A corrugated hose, 33.5 mm across, enters a plastic fitting on a moving robot arm, where it must turn freely and lean over without rubbing on an edge, millions of times. This part lines the mouth of the fitting: a socket 36.8 mm across and 24 mm deep, in which a locking tooth for the hose projects from 12 to 14 mm below the mouth. The hose bends down to a 67 mm radius on its centre line; the hall is dry, no grease is allowed, and 1,000 are made a year.

The hose turns and slides here without grease, so the ring is acetal, which runs dry against plastic. It is turned from tube and parted off, and then the mouth is bored.

It is 37 mm outside, 0.2 mm more than the socket, so it presses in and stays without glue or a clip. A slim taper at the inner end starts it straight. The bore is 34 mm, which gives the hose 0.25 mm a side before the press closes it slightly, and leaves a 1.5 mm wall.

At its tightest, the inside of the hose's bend has a radius of 67 - 16.75 = 50 mm. The bore therefore opens toward the mouth on that same 50 mm radius and ends in a 0.6 mm rounded lip. At the mouth, the hose lies against a curve wherever it leans. The inner end of the bore is rounded to 0.6 mm too, because a hose that leans by about 5° touches it at the far side and would rub on a square edge.

The length is 10 mm. Flush with the mouth, the ring ends 2 mm short of the locking tooth.

The part in OpenSCAD (millimetres):

```openscad
// Swivel ring. Pressed into the fitting, flush with its mouth. z = 0 is the ring's inner end, and the mouth is at the top.

$fn = 96;

LEAD = 0.5;  // lead-in chamfer
SLEEVE_D = 37;
SLEEVE_BORE = 34;
SWIVEL_L = 10;
// a bell mouth to the inside of the conduit's tightest bend
MOUTH_R = 50;
MOUTH_ANGLE = 9;
MOUTH_LIP = 0.6;

function polar(radius, angle, centre = [0, 0]) =
    centre + radius * [cos(angle), sin(angle)];

// Points along an arc, without its first.
function arc(radius, start, end, centre, steps = 16) =
    [for (i = [1:steps]) polar(radius, start + (end - start) * i / steps, centre)];

// Three points of its half section: the lip's crest, where the lip meets the flare, and where the flare meets the bore.
function bell_mouth(top) =
    let (
        throat = [SLEEVE_BORE / 2, top - MOUTH_LIP - (MOUTH_R - MOUTH_LIP) * sin(MOUTH_ANGLE)],
        flare = polar(MOUTH_R, 180 - MOUTH_ANGLE, throat + [MOUTH_R, 0])
    )
    [[flare[0] + MOUTH_LIP * cos(MOUTH_ANGLE), top], flare, throat];

diameter = SLEEVE_D;
length = SWIVEL_L;

r = diameter / 2;
mouth = bell_mouth(length);
crest = mouth[0];
throat = mouth[2];

module guide() {
    rotate_extrude()
        polygon(concat(
            [[r - LEAD, 0], [r, 3 * LEAD], [r, length], crest],
            arc(MOUTH_LIP, 90, 180 - MOUTH_ANGLE, crest - [0, MOUTH_LIP]),
            arc(MOUTH_R, 180 - MOUTH_ANGLE, 180, throat + [MOUTH_R, 0]),
            [[throat[0], MOUTH_LIP]],
            // the inner end, where a leaning hose touches the far side
            arc(MOUTH_LIP, 180, 270, [throat[0] + MOUTH_LIP, MOUTH_LIP])
        ));
}

guide();
```
